A turret's sheet-steel cover has a recess in its front left corner for a work lamp. Design its floor and rear wall. Datum: slew axis and ground; x forward, y left, z up.

- The cover's walls end at z = 730 under the floor. Their outside is at x = 268 and y = 272, joined by a 120 mm radius.
- A sheet cheek closes the recess's inner side, y = 183 to 185, from x = 148 to 258. It stands at z = 732.
- The sloping roof passes x = 148 at z = 821. Inboard of the recess its front edge comes down at x = 262, z = 732, as far in as y = 100, and needs a seat.
- The lamp, 0.4 kg, stands on an M8 bolt at x = 195, y = 238. Its lead enters from behind at z = 780 through a 10 mm grommet.
- Rain and rubble. 100 a year.

Floor and rear wall meet in one straight line, so they are one piece with one bend: S235, 1.9 mm, laser-cut and folded to 2 mm inside radius. It is welded to its neighbours and painted with them.

The wall stands at x = 148 and ends at z = 820, just under the roof. The floor lies on the walls' upper edges. Its front corner has a 115 mm radius, a little fuller than the cover's, so the weld runs on a small ledge.

Inboard, the floor runs 10 mm past the cheek's outer face, which gives the cheek something to stand on. From there a tongue 23 mm wide goes on to y = 100 and carries the roof's front edge. It saves a separate sill.

The 9 mm lamp hole and the 10 mm lead hole are cut in the flat, before bending.

CAD program (CadQuery, mm):

```python
"""Left lamp pocket."""

import cadquery as cq

T2 = 1.9
CLEAR = {3: 3.4, 4: 4.5, 5: 5.5, 6: 6.6, 8: 9, 10: 11, 12: 13.5, 16: 17.5}
TURRET_HALF = 272
TURRET_X = (-470, 268)
TURRET_CORNER = 120
TURRET_MOUTH, SILL_Z, POCKET_Y = 100, 730, 185
POCKET_X = TURRET_X[1] - TURRET_CORNER
POCKET_TOP, BEND_RADIUS = 820, 2
LAMP_AT = (195, 238)
LAMP_LEAD_Z, GROMMET_HOLE = 780, 10

# The folded plate: an upright wall and a sill
middle_y = (TURRET_HALF + TURRET_MOUTH) / 2
pocket = (
    cq.Workplane("XZ", origin=(0, TURRET_HALF, 0))
    .polyline([
        (POCKET_X, POCKET_TOP),
        (POCKET_X, SILL_Z),
        (TURRET_X[1], SILL_Z),
        (TURRET_X[1], SILL_Z + T2),
        (POCKET_X + T2, SILL_Z + T2),
        (POCKET_X + T2, POCKET_TOP),
    ])
    .close()
    .extrude(TURRET_HALF - TURRET_MOUTH)
    .edges("|Y")
    .edges(cq.selectors.NearestToPointSelector((POCKET_X, middle_y, SILL_Z)))
    .fillet(BEND_RADIUS + T2)
    .edges("|Y")
    .edges(cq.selectors.NearestToPointSelector((POCKET_X + T2, middle_y, SILL_Z + T2)))
    .fillet(BEND_RADIUS)
)

# The outline seen from above
outline = (
    cq.Workplane("XY")
    .polyline([
        (POCKET_X, POCKET_Y),
        (POCKET_X + 14, POCKET_Y),
        (POCKET_X + 14, POCKET_Y - 10),
        (245, POCKET_Y - 10),
        (245, TURRET_MOUTH),
        (TURRET_X[1], TURRET_MOUTH),
        (TURRET_X[1], TURRET_HALF),
        (POCKET_X, TURRET_HALF),
    ])
    .close()
    .extrude(1000)
    .edges("|Z")
    .edges(cq.selectors.NearestToPointSelector((245, POCKET_Y - 10, 500)))
    .fillet(5)
    .edges("|Z")
    .edges(cq.selectors.NearestToPointSelector((TURRET_X[1], TURRET_HALF, 500)))
    .fillet(TURRET_CORNER - 5)
)
pocket = pocket.intersect(outline)

lamp_hole = cq.Workplane("XY").center(*LAMP_AT).circle(CLEAR[8] / 2).extrude(1000)
# for the lamp's lead
lead_hole = cq.Workplane("YZ").center(LAMP_AT[1], LAMP_LEAD_Z).circle(GROMMET_HOLE / 2).extrude(1000)

result = pocket.cut(lamp_hole).cut(lead_hole)
```
